Leads and a spray hose cross a drone's folding arm hinge inside a corrugated conduit. One end of that conduit must stay put in the frame while the arm swings through 135°.
- Seat: a round bore in cast aluminium, 51.1 mm across at its mouth and widening evenly to 51.5 mm at 19 mm depth. The conduit runs along its axis. The mouth slants by 11.3°, so its edge, rounded to 2 mm, lies up to 5 mm before or behind its middle; depths are taken from the middle.
- Access is from the mouth only. Stay at least 5 mm behind it.
- Conduit: slit, 21 mm outside, nominal bore 17 mm, with ring-shaped grooves.
- Folding pulls the conduit toward the mouth, with up to about 30 N, and bends it sideways there.
- The bore is cast and is not machined.
- Wet, with dust and spray; frost in winter.
- 8,000 a year.

The bore narrows toward its mouth, which is also the way the conduit pulls. A slightly oversized elastic ring can be pushed in through the mouth, springs out behind it, and wedges tighter when pulled. TPU does this, and no screw is needed; but the ring must also be bonded in.

The ring is 51.8 mm across at its inner end, 51.5 mm at the other, and 11 mm long. It is some 0.3 mm larger than the bore all along. By itself that is too little: a cast bore of this size scatters by about ±0.25 mm, and from 20 °C down to -20 °C the TPU shrinks some 0.26 mm more across the ring than the aluminium does. In frost the grip can vanish, and the wedge hardly helps, as the bore narrows by only 0.02 mm per millimetre. So elastic polyurethane adhesive is spread round the cleaned bore, from 8 to 19 mm depth, just before the ring is pushed in to that place. Over this band 30 N is only 0.02 N/mm². The ring wipes some of the adhesive inward as it goes in; but even if only a tenth of the band were bonded, 30 N would be 0.17 N/mm², and such adhesives bear over 1 N/mm². The ring's own grip keeps it in place while the adhesive cures, and the arm isn't folded before then. An inner hub of 21 mm bore holds the conduit. A small rib in it, 0.8 mm high, lies in one of the grooves and stops the conduit from sliding.

Hub and rim are thin sleeves joined by a 2.5 mm web at the end toward the mouth, so the rim can give. There the hub's edge is rounded to 3.5 mm, because the conduit bends over it at every fold. All walls are near 2.5 mm, which suits moulding.

The part in build123d (millimetres):

```python
"""Conduit clamp."""

from functools import cache
from build123d import *

CONDUIT_D = 21
CONDUIT_CLAMP, CONDUIT_WALL = (-19, 11, 51.8), 2.5                # in the bore: place of its inner end from the mouth, length, diameter


def outline(points, radius=0, plane=Plane.XY):
    """A polygon, with its corners rounded."""
    points = [tuple(p)[:2] for p in points]
    if sum(a[0] * b[1] - b[0] * a[1] for a, b in zip(points, points[1:] + points[:1])) < 0:
        points.reverse()
    with BuildSketch(plane) as sketch:
        Polygon(*points, align=None)
        if radius:
            fillet(sketch.vertices(), radius)
    return sketch.sketch


def rounded_section(corners):
    """Revolves a half section about z; a corner is (radius, height, rounding)."""
    with BuildSketch(Plane.XZ, mode=Mode.PRIVATE) as section:
        add(outline(corners))
        for r, z, rounding in corners:
            if rounding:
                fillet(section.vertices().sort_by_distance((r, z))[0], rounding)
    revolve(section.sketch, Axis.Z)


@cache
def make_conduit_clamp():
    """Bonded with elastic polyurethane adhesive into the cast bore, which narrows toward its mouth. Its inner end lies on z = 0, 19 mm behind the mouth, and z points to the mouth. A rib in its hub lies in one of the conduit's grooves"""
    (_, long, d), r, t = CONDUIT_CLAMP, CONDUIT_D / 2, CONDUIT_WALL
    with BuildPart() as clamp:
        rounded_section([(r - 0.8, 0, 0), (r + t, 0, 0), (r + t + 0.2, long - t, 1.2), (d / 2 - t - 0.2, long - t, 1), (d / 2 - t, 0, 0), (d / 2 - 0.6, 0, 0), (d / 2, 1, 0),
                         (d / 2 - 0.15, long, 1), (r + 0.1, long, 3.5), (r, 1.6, 0), (r - 0.8, 1.2, 0)])
    return clamp.part


result = make_conduit_clamp()
```
